A sheet-steel line tower, 1000 x 600 outside with 2 mm walls, is lowered over an upstand on a sloping roof. This piece is the half of the upstand that lies toward the ridge; another half meets it at x = 0. Datum: the tower's upright axis, x toward the eave, z from the foundation.

1. The roof's top surface is at z = 2871.8 on the axis and rises 3° toward the ridge.
2. The roof opening is 960 x 540, centred on the axis.
3. The tower must drop on by crane without jamming.
4. Its front and back walls have 14 mm holes at x = -250, z = 2928, for M10 screws, which one fitter drives from outside.
5. When the line pulls, each screw passes up to 2 kN upward.
6. Rain and melting snow must stay out of the opening.

Yearly need: 120.

I fold this half as a U from 4 mm S235: a back 590 mm long and two legs that end on the tower's axis. A closed ring couldn't come off the brake, and the slope makes the two halves different anyway.

Its outside lies 3 mm inside the tower's walls all round, which lets the tower drop on. The lower edge is cut to the roof's 3°, so it stands without gaps. The inner faces lie 11 and 21 mm outside the roof opening, which leaves a ledge for a weld from within.

The top is level at z = 2950. That makes an upstand of 52 mm at the ridge end and 78 mm on the axis. Each leg has one M10 thread cut in the plate, so nobody has to hold a nut inside. At 2 kN the screw bears on 10 x 4 mm with 50 MPa.

The model, in build123d:

```python
"""Ridge collar."""

from math import cos, radians, sin, tan
from build123d import *

SHEET, PLATE = 2, 4
WALL_X = 2440
PANEL_D = 30  # depth of a wall cassette
TUBE, TUBE_WALL = 50, 2  # posts, beams and rafters, with corners of twice the wall
OUTER_X = WALL_X - PANEL_D - TUBE / 2
EAVE_BEAM_Z, SLOPE = 2827, 3
TOWER_X = 1590
TOWER_W = 1000
TOWER_D = 600
COLLAR_TOP, COLLAR_SCREW_Z, COLLAR_SCREWS = 2950, 2928, (-250, 250)  # far enough from the corners for the skin to spring onto the collar
COLLAR_PLAY = 3
ADD, CUT, KEEP = Mode.ADD, Mode.SUBTRACT, Mode.INTERSECT
RIGHT = (1, 0, 0)
BACK = (0, 1, 0)
UP = (0, 0, 1)
WAYS = {"x": RIGHT, "y": BACK, "z": UP}
FAR = 6000


def roof_z(x):
    """The underside of the roof, which lies on the outer corner of each beam."""
    return EAVE_BEAM_Z + (OUTER_X + TUBE / 2 - 2 * TUBE_WALL - abs(x)) * tan(radians(SLOPE))


def across(axis, at):
    """The sketch plane square to an axis. Its coordinates are y, z or x, z or x, y."""
    return {"x": Plane.YZ.offset(at), "y": Plane.XZ.offset(-at), "z": Plane.XY.offset(at)}[axis]


def outline(points, plane):
    """A closed sketch through points (u, v), or (u, v, radius) for a round corner."""
    corners = []
    for before, here, after in zip([points[-1], *points], points, [*points[1:], points[0]]):
        p = Vector(here[:2])
        if len(here) == 2 or not here[2]:
            corners.append([p])
            continue
        a, b = (Vector(before[:2]) - p).normalized(), (Vector(after[:2]) - p).normalized()
        half = radians(a.get_angle(b)) / 2
        corners.append([p + a * (here[2] / tan(half)), p + (a + b).normalized() * (here[2] / sin(half) - here[2]), p + b * (here[2] / tan(half))])
    with BuildSketch(plane) as sketch:
        with BuildLine():
            for corner, following in zip(corners, [*corners[1:], corners[0]]):
                if len(corner) == 3:
                    ThreePointArc(*corner)
                if (following[0] - corner[-1]).length > 1e-6:
                    Line(corner[-1], following[0])
        make_face()
    return sketch.sketch


def band(line, t, r):
    """The outline of a strip t thick about its middle line. Corners have the inside radius r, or their own third number."""
    points, sides = [Vector(p[:2]) for p in line], {1: [], -1: []}
    ways = [(b - a).normalized() for a, b in zip(points, points[1:])]
    for given, p, a, b in zip(line, points, [ways[0], *ways], [*ways, ways[-1]]):
        shift, turn = Vector(-a.Y - b.Y, a.X + b.X) * (t / 2 / (1 + a.dot(b))), a.cross(b).Z
        inside = given[2] if len(given) > 2 else r
        for side, found in sides.items():
            q = p + shift * side
            found.append((q.X, q.Y, 0 if abs(turn) < 1e-9 else inside if turn * side > 0 else inside + t))
    return sides[-1] + sides[1][::-1]


def prism(axis, points, start, end, mode=ADD):
    """Extrudes an outline along an axis."""
    extrude(outline(points, across(axis, min(start, end))), amount=abs(end - start), dir=WAYS[axis], mode=mode)


def folded(axis, line, t, start, end, r=None):
    """Sheet bent to a middle line. The inside radius is one thickness unless it is given."""
    prism(axis, band(line, t, r or t), start, end)


def trim(axis, points):
    prism(axis, points, -FAR, FAR, KEEP)


def rounds(axis, centres, d, start, end, mode=ADD):
    with BuildSketch(across(axis, min(start, end))) as sketch:
        with Locations(*centres):
            Circle(d / 2)
    extrude(sketch.sketch, amount=abs(end - start), dir=WAYS[axis], mode=mode)


def holes(axis, centres, d, start=-FAR, end=FAR):
    rounds(axis, centres, d, start, end, CUT)


side = -1

inset = SHEET + COLLAR_PLAY + PLATE / 2
x, y = side * (TOWER_W / 2 - inset), TOWER_D / 2 - inset
foot = lambda u: (u, roof_z(TOWER_X + u) + SHEET / cos(radians(SLOPE)))
with BuildPart() as part:
    folded("z", [(0, -y), (x, -y), (x, y), (0, y)], PLATE, EAVE_BEAM_Z, COLLAR_TOP)
    trim("y", [foot(-TOWER_W), foot(TOWER_W), (TOWER_W, FAR), (-TOWER_W, FAR)])
    holes("y", [(u, COLLAR_SCREW_Z) for u in COLLAR_SCREWS], 10)

result = part.part
```
